- Closes the filler of a spraying drone's 10-litre tank. It is opened at every refill, by hand, often in wet gloves.
- Tank neck: male thread 104 mm across, pitch 3 mm, from the rim down for 22 mm. The rim is flat, with an 84 mm bore.
- A strainer's flange, 88 mm across, lies flush in the rim.
- A soft ring gasket, 100.8 mm outside, 84 mm inside and 3 mm thick, should be squeezed to 2 mm however hard the cap is turned, and should come off with the cap.
- A breather valve with an M12 x 1.5 thread, 7 mm long, and a head 26 mm across must sit in the middle, to let air in as liquid is pumped out.
- Farm chemicals, sun, 0 to 40 °C.
- 1,000 a year.

Polypropylene resists the chemicals and moulds cheaply in this shape. Plain grades turn brittle in the sun, so it must be a black, UV-stabilised one. The skirt is moulded plain and its 104 mm thread turned afterwards, so the mould needs no unscrewing core.

Two details protect the gasket. Above the thread the bore narrows to 100 mm, which grips the 100.8 mm ring so that it lifts off with the cap. The step between the two bores lands on the neck's rim 2 mm below the sealing face, so a strong hand cannot crush the foam further.

For wet gloves the outside has twelve rounded sides, about 112 mm across and 22 mm high, with a tab on the lower edge for the thumb. The skirt keeps at least 2.5 mm outside the thread.

The top is raised in the middle and hollowed from below, which stiffens it while the wall stays near 3 mm. The four ribs on top are 1.8 mm wide at the foot, 60% of that wall, with 1° of draft. Where they cross the gasket's face the section is 8.5 mm deep, and under solid ribs 6 mm wide that face would be likely to sink. A central boss gives the breather its full 7 mm of thread, tapped after moulding.

The model, in build123d:

```python
"""Filler cap."""

from build123d import *

DRAFT = 1
GASKET_GAP = 2
MOUTH_D = 104
CAP_D = 112
CAP_H = 22
CAP_WALL = 3
CAP_SIDES = 12
CAP_DISC_D = 95
CAP_RISE = 4
CAP_CORE = MOUTH_D - 4
CAP_STEP = GASKET_GAP
DOWN = (Align.CENTER, Align.CENTER, Align.MAX)
CUT = Mode.SUBTRACT


def turned(points, axis=Axis.Z, rounds=()):
    """A solid of revolution from (radius, place along the axis); rounds: (corner, radius)."""
    laid = (lambda p: p) if axis == Axis.Z else (lambda p: p[::-1])
    with BuildPart() as part:
        with BuildSketch(Plane.XZ) as profile:
            with BuildLine():
                Polyline(*map(laid, points), close=True)
            make_face()
            for corner, radius in rounds:
                fillet(profile.vertices().sort_by_distance(laid(corner))[0], radius)
        revolve(axis=axis)
    return part.part


def cap_moulding():
    """z = 0 is the face that bears on the gasket."""
    top = CAP_WALL + CAP_RISE
    with BuildPart() as cap:
        with BuildSketch(Plane.XY.offset(CAP_WALL - CAP_H)) as grip:
            RegularPolygon(CAP_D / 2 + 0.8, CAP_SIDES)
            fillet(grip.vertices(), 20)
        extrude(amount=CAP_H, taper=DRAFT)
        add(turned([(0, CAP_WALL), (CAP_DISC_D / 2, CAP_WALL), (CAP_DISC_D / 2 - 1.5, top), (28, top), (27, top - 1), (0, top - 1)]))
        with BuildSketch(Plane.XY.offset(CAP_WALL)):
            with PolarLocations(43, 4, 45):
                RectangleRounded(20, 1.8, 0.5)  # thin ribs, so that the gasket's face doesn't sink under them
        extrude(amount=CAP_RISE + 1.5, taper=DRAFT)
        with BuildSketch(Plane.XY.offset(CAP_WALL - CAP_H)):
            with Locations((0, CAP_D / 2 + 3)):
                RectangleRounded(13, 16, 1.5)  # thumb tab
        extrude(amount=3)
        add(turned([(0, CAP_WALL - CAP_H), (CAP_CORE / 2 + 0.3, CAP_WALL - CAP_H), (CAP_CORE / 2, 0), (45, 0), (43.5, 4.5), (29, 4.5), (27, 3), (9.4, 3), (9, -1), (5.1, -1), (5, top), (0, top)]), mode=CUT)
    return cap.part


with BuildPart() as cap:
    add(cap_moulding())
    with Locations((0, 0, -CAP_STEP)):
        Cylinder(MOUTH_D / 2, CAP_H, align=DOWN, mode=CUT)  # the thread is turned after moulding
    Hole(6)  # M12 x 1.5 for the vent

result = cap.part
```
